Users change this instrument's halogen lamp by hand. The lamp slides down into an open-topped slot in a metal mount, and the clip must hold it there.

Datum: the lamp's axis on the mount's front face; x to the right, y up.

- Lamp: rim 50 mm across and 3 mm thick, reflector in front of it at most 45 mm. It weighs 34 g with its socket.
- The slot is 2.5 mm deep, so the rim stands 0.5 mm proud.
- Mount: 70 x 76 mm, from x = -32 to 38 and y = -46 to 30.
- Two M4 screws fix the clip: x = -2, y = -36 and x = 31.4, y = -38.8.
- A 5 mm pivot passes through at x = 22, y = -27.5. It carries the lamp's release lever, 10 mm wide, which swings 15° between the heads of the two screws.
- The lamp must slide in and out against a few newtons.
- The lamp reaches about 250 °C.
- 1,200 instruments a year, one in each.

The rim stands 0.5 mm proud, and that small step can do the holding: a flat spring laid over the mount is pushed out by just that much. I use 0.5 mm stainless 301, which stays springy when hot and needs no coating.

The clip is a fork, laser cut. Its opening is 46 mm wide, which clears the 45 mm reflector and laps 2 mm over the rim on each side. The closed end sits below the lamp, where the two screws hold it. Both arms point up, so the lamp enters between them from above.

The last 7 mm of each arm is bent outward by 25°. The tips stand about 3 mm off the mount and lead the rim underneath; with flat tips it would catch on their edges. Square corners on the tips could cut the fingers that bring the lamp in, so all four are rounded to 2 mm, and all the clip's edges are deburred after cutting.

A 6 mm hole clears the pivot. The grip on the rim is an estimate until tested, and thickness is the size to change.

CAD program (FreeCAD, mm):

```python
"""Lamp clip. x and y are the brief's; z, here called UP, points out of the mount, from the clip's back face."""

from math import radians, sin, cos, tan

import FreeCAD as App
import Part
from FreeCAD import Vector

LAMP_D = 50
MOUNT_T = 11
SLOT_L = 40
CLIP_T = 0.5
LEVER_PIVOT = (22, -27.5)
LEVER_W = 10
LEVER_SWING = 15
UP = Vector(0, 0, 1)
DOWN = Vector(0, 0, -1)
AT_LEVER = Vector(*LEVER_PIVOT, MOUNT_T)
MOUNT_SCREWS = [AT_LEVER + App.Rotation(UP, a).multVec(Vector(x, -LEVER_W / 2 - 3.5, CLIP_T))
                for x, a in ((-24, 0), (12, -LEVER_SWING))]


def holes(shape, d, places, depth):
    for p in places:
        shape = shape.cut(Part.makeCylinder(d / 2, depth, p, DOWN))
    return shape


def lamp_plate(t, slot_w, slot_end):
    """The outline of mount and clip, with the slot that the lamp slides down."""
    plate = Part.makeBox(70, 76, t, Vector(3 - 70 / 2, -8 - 76 / 2, 0))
    plate = plate.makeFillet(3, [e for e in plate.Edges if e.BoundBox.ZLength > t / 2])

    r = slot_w / 2
    y0 = slot_end + r
    y1 = y0 + SLOT_L
    slot = Part.Wire([
        Part.Arc(Vector(-r, y0, 0), Vector(0, slot_end, 0), Vector(r, y0, 0)).toShape(),
        Part.LineSegment(Vector(r, y0, 0), Vector(r, y1, 0)).toShape(),
        Part.LineSegment(Vector(r, y1, 0), Vector(-r, y1, 0)).toShape(),
        Part.LineSegment(Vector(-r, y1, 0), Vector(-r, y0, 0)).toShape(),
    ])
    plate = plate.cut(Part.Face(slot).extrude(Vector(0, 0, t)))
    return holes(plate, 4.5, MOUNT_SCREWS, 15)


def bent_strip():
    """The clip's side view, extruded across the whole plate."""
    # the arms' tips are bent outward, off the mount, to lead the rim in
    bend = 25
    radius = 5.5 * CLIP_T
    x = -LAMP_D
    knee = Vector(x, 8, CLIP_T / 2)
    centre = knee + Vector(0, -radius * tan(radians(bend / 2)), radius)
    tip = knee + Vector(0, cos(radians(bend)), sin(radians(bend))) * 7
    across = Vector(0, -sin(radians(bend)), cos(radians(bend))) * (CLIP_T / 2)

    def on_bend(r, angle):
        return centre + Vector(0, sin(radians(angle)), -cos(radians(angle))) * r

    low = [on_bend(radius + CLIP_T / 2, a) for a in (0, bend / 2, bend)]
    high = [on_bend(radius - CLIP_T / 2, a) for a in (bend, bend / 2, 0)]
    back_low = Vector(x, -LAMP_D, 0)
    back_high = Vector(x, -LAMP_D, CLIP_T)
    profile = Part.Wire([
        Part.LineSegment(back_low, low[0]).toShape(),
        Part.Arc(*low).toShape(),
        Part.LineSegment(low[2], tip - across).toShape(),
        Part.LineSegment(tip - across, tip + across).toShape(),
        Part.LineSegment(tip + across, high[0]).toShape(),
        Part.Arc(*high).toShape(),
        Part.LineSegment(high[2], back_high).toShape(),
        Part.LineSegment(back_high, back_low).toShape(),
    ])
    return Part.Face(profile).extrude(Vector(2 * LAMP_D, 0, 0))


clip = lamp_plate(MOUNT_T, LAMP_D - 4, -LAMP_D / 2 - 1.5)
clip = clip.common(bent_strip())
# fingers pass the arms' tips: their four corners are rounded, and all edges are deburred after cutting
clip = clip.makeFillet(2, [e for e in clip.Edges if e.Length < 1.5 * CLIP_T and e.BoundBox.YMin > 0])
clip = holes(clip, 6, [AT_LEVER], MOUNT_T)

result = clip.removeSplitter()
Part.show(result)
```
